A steam generator has a flat lid that the cook takes off by hand every month. We need the fixed part in the middle that the lid is pulled down on.

Take the generator's central seat as z = 0. It is aluminium, tapped 1/4-20 UNC, 14 mm deep. Steam ports begin 15 mm from the centre. The lid's underside lies at z = 7 on an outer rim; it is 2 mm stainless with a 7 mm hole. A stock 1/4-20 wing nut, threaded over 5 mm, goes on top. The ceiling is at z = 30.

The lid's middle gives 1 mm for about 165 N. We want that force on the rim, and the cook must not be able to dish the lid further. Temperature 190 °C, with steam and scale. 1,500 a year.

The force on the rim depends on how far the lid bows, so the part has to be its own stop. An 11 mm hexagon, 6 mm high, ends 1 mm below the lid's flat position. The nut draws the lid down by that 1 mm, gives about 165 N, and then tightens against metal. The hexagon is wider than the lid's 7 mm hole, and it takes a spanner for fitting.

The material is stainless 303, which resists steam and cuts freely. The piece is sawn from hexagon bar, and each end is turned and threaded.

Below the hexagon, 12 mm enters the 14 mm tapping. Above it, 15 mm stands up to z = 21, enough for the nut to start before the lid bends.

Undercuts 2 mm long and 4.7 mm across adjoin both faces of the hexagon, so it seats flat and the nut can run right down. The lid's pull alone puts 165 / 17.3 = 10 MPa on an undercut; tightening the nut against the hexagon adds to that.

CAD program (CadQuery, mm):

```python
"""Stud."""

import math

import cadquery as cq

LEDGE = 40
GEN_H = 47
UNC = 6.35
STUD_IN, STUD_AF, STUD_OUT, STUD_RUN_OUT, STUD_NECK = 12, 11, 15, 2, 4.7
STUD_HEX = GEN_H - LEDGE - 1  # the wing nut bows the lid 1 mm, down onto the hexagon, for 165 N on the rim

r, top = UNC / 2, STUD_HEX + STUD_OUT
stud = (
    cq.Workplane("XY", origin=(0, 0, -STUD_IN))
    .circle(r)
    .extrude(STUD_IN + top)
    .faces("<Z or >Z")
    .edges()
    .chamfer(0.8)
)
for z in (-STUD_RUN_OUT, STUD_HEX):  # undercuts, so that the hexagon seats
    undercut = (
        cq.Workplane("XY", origin=(0, 0, z))
        .circle(UNC)
        .circle(STUD_NECK / 2)
        .extrude(STUD_RUN_OUT)
    )
    stud = stud.cut(undercut)

hexagon = cq.Workplane("XY").polygon(6, STUD_AF / math.cos(math.pi / 6)).extrude(STUD_HEX)

result = stud.union(hexagon)
```
